The coolant supply pipe of a cooling cabinet rises to the roof far from either side wall, and needs holding near its top so that fitters can couple the site's pipe to it.

Two upright faces, 796 mm apart, belong to rails 50 mm high that run along the cabinet's sides. The support goes between them, at the same height.

The pipe stands 120 mm left of the middle. It is held by a clip whose M8 socket ends 98 mm in front of the pipe's axis, facing forward; the bolt comes from the front. Coupling can push the pipe with 200 N towards the support or away from it.

300 are needed a year.

The job is a short beam with one fixing point. A channel does it with its flat back towards the pipe, where the clip's socket seats, and its legs forward, where the bolt goes in between them.

I make it 50 mm high to match the side rails, so its web butts on their flat faces and is welded there. The legs are 25 mm. It is 3 mm mild steel, laser cut and folded, 796 mm long, and powder coated with the frame it is welded into.

The pipe sits 278 mm from one end and 518 from the other. A 200 N push gives 200 × 278 × 518 / 796 = 36 N·m, or about 40 MPa at the legs' edges, well under the 235 MPa yield.

The one hole is 9 mm for the M8 bolt, 120 mm left of the middle.

CAD program (FreeCAD, mm):

```python
"""Pipe bridge, drawn on end: z runs to the cabinet's right from the middle between the side rails, and -y points to the front."""

import FreeCAD as App
import Part
from FreeCAD import Vector

HEAVY = 3
RAIL = 50
PIPE_RAIL_X = 398
PIPE_RAIL_DEPTH = 25
M8_HOLE = 9
ELBOW = 90
RISER_X = 300
PUMP_X = (60, RISER_X)
COOLANT_X = PUMP_X[0] - 2 * ELBOW


def channel(w, h, t, length, radius=1):
    """The back of its web lies on y = 0, and its legs point to -y; the inside radius counts in thicknesses."""

    def back_edges(box):
        return [
            e
            for e in box.Edges
            if abs(e.CenterOfMass.z) < 1e-6 and e.CenterOfMass.y > -h / 2
        ]

    outside = Part.makeBox(w, h, length, Vector(-w / 2, -h, -length / 2))
    outside = outside.makeFillet((radius + 1) * t, back_edges(outside))
    inside = Part.makeBox(w - 2 * t, h - t, length, Vector(-w / 2 + t, -h, -length / 2))
    inside = inside.makeFillet(radius * t, back_edges(inside))
    return outside.cut(inside)


w = RAIL
h = PIPE_RAIL_DEPTH
t = HEAVY
length = 2 * PIPE_RAIL_X
d = M8_HOLE
spots = [COOLANT_X]
radius = 1

holes = [
    Part.makeCylinder(d / 2, 2 * h, Vector(0, -h, z), Vector(0, 1, 0))
    for z in spots
]

result = channel(w, h, t, length, radius).cut(holes)
Part.show(result)
```
